Motor leads run down the outside of a round can and must be covered, as must the surround of its power socket. Heights are from the can's rear end, in mm, and sideways positions from the middle.
- The can has a flat 18.8 wide, up to height 56. The cover's seat lies 1.5 below it.
- M1.6 threads at ±5.3, heights 7.5 and 51.8.
- Behind the seat is a pocket 13.4 wide and 3.75 deep, from height 19 to 50.4.
- In the pocket lie three 1.7 leads, a thin pair, and a plug 10 × 3.6 × 18 at heights 24.5 to 42.5, which must not rattle. A soft pad 1 thick is available.
- The leads come out of a window 6.8 wide that reaches height 54.9.
- The socket's shroud, 10.8 × 5, is centred at height 13.5 and stands 3 out from the seat. It needs protection from knocks.
- Indoor use; 200 a year.

Milled from 6061-T6 flat bar, the cover is a plate 15 mm wide and 1.5 mm thick, which lies flush with the can's flat. Its middle rises to height 55.2 to close the lead window.

On the back, a block 13 mm wide and 3.55 mm deep fills the pocket. A 10.4 mm channel cut into it leaves two 1.3 mm rails that keep the leads in line. At the plug the channel deepens into a nest, 0.9 mm from the outer face. That leaves 0.75 mm between plug and nest, so the 1 mm pad is squeezed by a quarter and holds the plug still.

Round the socket a 13 × 7.4 mm collar stands 1.5 mm proud, level with the shroud's end, with a 0.2 mm gap all round. The screw counterbores are 0.7 mm deep and leave 0.8 mm under low heads.

CAD program (CadQuery, mm):

```python
"""Side cover. Its seat lies on z = 0, its outside faces up."""

import cadquery as cq

M1_6 = 1.6
M2_5 = 2.5
M3 = 3
CLEAR = {M1_6: 2, M2_5: 2.7, M3: 3.4}
COVER_H = 19
POCKET_R = 1.6  # smallest inside corner
SIDE_W, SIDE_T, SIDE_R, SIDE_GAP = 15, 1.5, 2.2, 0.2
SIDE_LOW, SIDE_SHOULDER, SIDE_TOP, SIDE_TOP_W = 5.3, 53.3, 55.2, 7  # the raised middle closes the lead window
SIDE_SCREW_Y, SIDE_SCREW_LOW, SIDE_SCREW_HIGH = 5.3, 7.5, 51.8
SIDE_CBORE_D, SIDE_CBORE_DEPTH = 3.3, 0.7
RAIL_W, RAIL_H, RAIL_TOP = 13, 3.55, 50.2
CHANNEL_W, CHANNEL_FLOOR, NEST_DEPTH, NEST_PLAY = 10.4, 1, 0.6, 0.8  # the phase plug lies in a nest in the channel's floor
COLLAR_W, COLLAR_H, COLLAR_T = 13, 7.4, 1.5
COLLAR_ROOT_R, COLLAR_EDGE = 0.5, 0.2
BOARD_T = 1.6
BOARD_Z = 10.8
SOCKET_H = 3.6
SOCKET_LIP = 1.4
SHROUD_W = 10.8
SHROUD_H = 5
PHASE_PLUG_L = 18
PHASE_PLUG_Z = 24.5
Z_HOUSING = COVER_H
Z_BOARD_TOP = BOARD_Z + BOARD_T
Z_SOCKET = Z_BOARD_TOP + (SOCKET_H - SOCKET_LIP) / 2  # its axis, and that of the side cover's collar


def side_outline():
    """The side cover, seen from outside."""
    half = [(SIDE_W / 2, SIDE_LOW), (SIDE_W / 2, SIDE_SHOULDER), (SIDE_TOP_W / 2, SIDE_TOP)]
    points = [*half, *[(-y, z) for y, z in reversed(half)], half[0]]
    return cq.Sketch().polygon(points).vertices().fillet(SIDE_R).reset()


def upright_slot(width, low, top, r=POCKET_R):
    return cq.Sketch().push([(0, (low + top) / 2)]).rect(width, top - low).reset().vertices().fillet(r).reset()


def side_block():
    """What fills the housing's pocket; the leads' channel leaves two rails of it."""
    return upright_slot(RAIL_W, Z_HOUSING, RAIL_TOP, POCKET_R - SIDE_GAP)


def lead_channel():
    return upright_slot(CHANNEL_W, Z_HOUSING - 2, RAIL_TOP + 2)


def plug_nest():
    return upright_slot(CHANNEL_W, PHASE_PLUG_Z - NEST_PLAY, PHASE_PLUG_Z + PHASE_PLUG_L + NEST_PLAY)


def collar_outline():
    return upright_slot(COLLAR_W, Z_SOCKET - COLLAR_H / 2, Z_SOCKET + COLLAR_H / 2, POCKET_R + 1)


def plug_opening():
    """The socket's shroud, with a gap all round."""
    return upright_slot(SHROUD_W + 2 * SIDE_GAP, Z_SOCKET - SHROUD_H / 2 - SIDE_GAP, Z_SOCKET + SHROUD_H / 2 + SIDE_GAP)


def prism(sketch, z, height):
    return cq.Workplane("XY", origin=(0, 0, z)).placeSketch(sketch).extrude(height)


SIDE_HOLES = [(y, z) for z in (SIDE_SCREW_LOW, SIDE_SCREW_HIGH) for y in (-SIDE_SCREW_Y, SIDE_SCREW_Y)]

# the edges where the collar stands on the plate
collar_root = cq.selectors.BoxSelector(
    (-COLLAR_W / 2 - 0.1, Z_SOCKET - COLLAR_H / 2 - 0.1, SIDE_T - 0.1),
    (COLLAR_W / 2 + 0.1, Z_SOCKET + COLLAR_H / 2 + 0.1, SIDE_T + 0.1),
    boundingbox=True,
)

cover = (
    prism(side_outline(), 0, SIDE_T)
    .union(prism(collar_outline(), SIDE_T, COLLAR_T))
    .edges(collar_root)
    .fillet(COLLAR_ROOT_R)
    .union(prism(side_block(), 0, -RAIL_H))
    .cut(prism(lead_channel(), -CHANNEL_FLOOR, -RAIL_H))
    .cut(prism(plug_nest(), NEST_DEPTH, -RAIL_H))
    .cut(prism(plug_opening(), 0, SIDE_T + COLLAR_T))
    .faces(">Z")
    .edges()
    .chamfer(COLLAR_EDGE)
)
cover = (
    cover.copyWorkplane(cq.Workplane("XY", origin=(0, 0, SIDE_T)))
    .pushPoints(SIDE_HOLES)
    .cboreHole(CLEAR[M1_6], SIDE_CBORE_D, SIDE_CBORE_DEPTH, depth=SIDE_T)
)

result = cover
```
